- Job: a distance piece on an upright M8 rod in a delivery robot's wheel suspension. It fixes how far the spring's upper nut can be tightened, and so the preload.
- Datum: top face of the thin M8 nut at the rod's foot. The washer under the upper nut (bore 8.4, outside 16) must stop 122 mm above it.
- A lever 12 mm thick moves up and down past the piece. The rod runs through its 16 mm hole, whose middle strays up to 1.9 mm from the rod's axis.
- Rubber stop pads and a plastic spring guide sit on the outside; they are bored to suit.
- Load: the nut's clamping force, up to 2 kN.
- Indoors, near a floor that is mopped.
- 400 a year.

The length does the work here: nut and washer must end up 122 mm apart every time, without measuring. A plain tube sawn to 122 mm does that, and the fitter simply tightens until it stops.

The outside is limited by the lever's hole. At 10 mm, the radial room is 8 - 5 = 3 mm, and the hole's 1.9 mm of stray leaves about 1.1 mm. A wall of 0.8 mm gives a bore of 8.4 mm, which slides over the M8 rod.

The ring section is π x (5² - 4.2²) = 23 mm², so 2 kN gives 87 MPa, well below the yield of 304 stainless steel. Stainless tube also needs no plating against mop water, and pads and guide get a smooth seat. The tube is only sawn and deburred, inside and out, so that its ends bear flat, slide over the rod and don't cut the rubber pads.

The model, in FreeCAD:

```python
"""Rod tube."""

import FreeCAD as App
import Part
from FreeCAD import Vector

PLATE_Z = 24
PLATE_T = 4
TAIL = (-16, -4)
SPRING_FITTED = 74
GUIDE_FLANGE = 4
ROD_TUBE = (10, 0.8)
WHEEL_D = 160
THIN_NUT_H = 4

PLATE_TOP = PLATE_Z + PLATE_T
AXLE_Z = WHEEL_D / 2
SPRING_TOP = AXLE_Z + TAIL[1] + SPRING_FITTED
DROOP_PAD_Z = PLATE_TOP + THIN_NUT_H
GUIDE_TOP = SPRING_TOP + GUIDE_FLANGE


def ring(bore, d, start, end):
    base = Vector(0, 0, start)
    outer = Part.makeCylinder(d / 2, end - start, base)
    inner = Part.makeCylinder(bore / 2, end - start, base)
    return outer.cut(inner)


d, wall_t = ROD_TUBE

result = ring(d - 2 * wall_t, d, 0, GUIDE_TOP - DROOP_PAD_Z)
Part.show(result)
```
